An indicator flag swings on a fixed 4 mm steel pin inside a breaker and shows whether the spring is charged. It must stay behind its window, so something has to keep it from sliding towards the side plate.

Seen along the pin, the flag's hub ends at 0 and the plate begins at 15.5. The hub is plastic, 9 in diameter. The flag swings about 25° under its own weight and must never stick; 0.3 to 0.7 mm of end play is welcome. There is no load beyond the flag's few grams. Dry, up to about 60 °C, no grease. 2,000 a year.

A loose tube on the pin is enough: the plate stops it, and it stops the flag.

I turn it from 6 mm acetal rod. Acetal slides dry on steel and on the plastic hub, so the flag can fall by its own weight. Tube with a bore of 4.2 is no stock size, but the rod is: a lathe drills it and parts it off, and 2,000 a year need no mould.

- Length 15 in the space of 15.5 leaves 0.5 of end play.
- The bore of 4.2 goes loosely over the 4 mm pin, so the sleeve may turn with the flag instead of braking it.
- The outside diameter of 6 gives a wall of 0.9, stiff enough to part off square. It touches the 9 mm hub only near its middle, where friction has little lever arm.

The ends are alike, so it can go on either way.

The model, in build123d:

```python
"""Short flag sleeve."""

from build123d import *

def spaced(count, pitch, middle=0):
    return [middle + (k - (count - 1) / 2) * pitch for k in range(count)]


ORIGIN = (0, 0)
SHEET = 3  # steel plates, and their inner bend radius
WALL = 2.5  # thermoplastic covers
POLE_PITCH = 70
POLES = spaced(4, POLE_PITCH)
MID = POLES[2]  # middle of fascia, beam and mechanism
FRAME_GAP = 64
FRAME_X = (MID - FRAME_GAP / 2 - SHEET, MID + FRAME_GAP / 2 + SHEET)  # outer faces
DRIVE_T = 5
DRIVE_GAP = 17
FLAG_X = (FRAME_X[0] + SHEET + 1.2, MID + DRIVE_GAP / 2 + DRIVE_T + 0.5)
FLAG_SLEEVES = [(FLAG_X[0] + WALL + 0.1, FLAG_X[1] - 0.2), (FLAG_X[1] + WALL + 0.3, FRAME_X[1] - SHEET - 0.2)]
Y = Plane.XZ
Z = Plane.XY


def discs(d, *centres):
    with BuildSketch() as sketch:
        with Locations(*(centres or [ORIGIN])):
            Circle(d / 2)
    return sketch.sketch


def pad(plane, start, end, *sketches, draft=0, edge=0, mode=Mode.ADD):
    """Extrudes sketches from one coordinate to another; with draft they narrow toward the end, and edge rounds the rim there."""
    if plane is Y:
        start, end = -start, -end
    faces = [f if f.normal_at().Z > 0 else -f for sketch in sketches for f in sketch.faces()]
    with BuildPart(mode=Mode.PRIVATE):
        solids = [extrude(f, abs(end - start), taper=draft, mode=Mode.PRIVATE).solid() for f in faces]
    if edge:
        solids = [s.fillet(edge, s.faces().sort_by(Axis.Z)[-1].edges()) for s in solids]
    add([plane.offset(start) * (s if end > start else s.mirror(Plane.XY)) for s in solids], mode=mode)


def cut(plane, start, end, *sketches, draft=0, edge=0):
    pad(plane, start, end, *sketches, draft=draft, edge=edge, mode=Mode.SUBTRACT)


bore = 4.2
d = 6
length = FLAG_SLEEVES[1][1] - FLAG_SLEEVES[1][0]

with BuildPart() as part:
    pad(Z, 0, length, discs(d))
    cut(Z, 0, length, discs(bore))

result = part.part
```
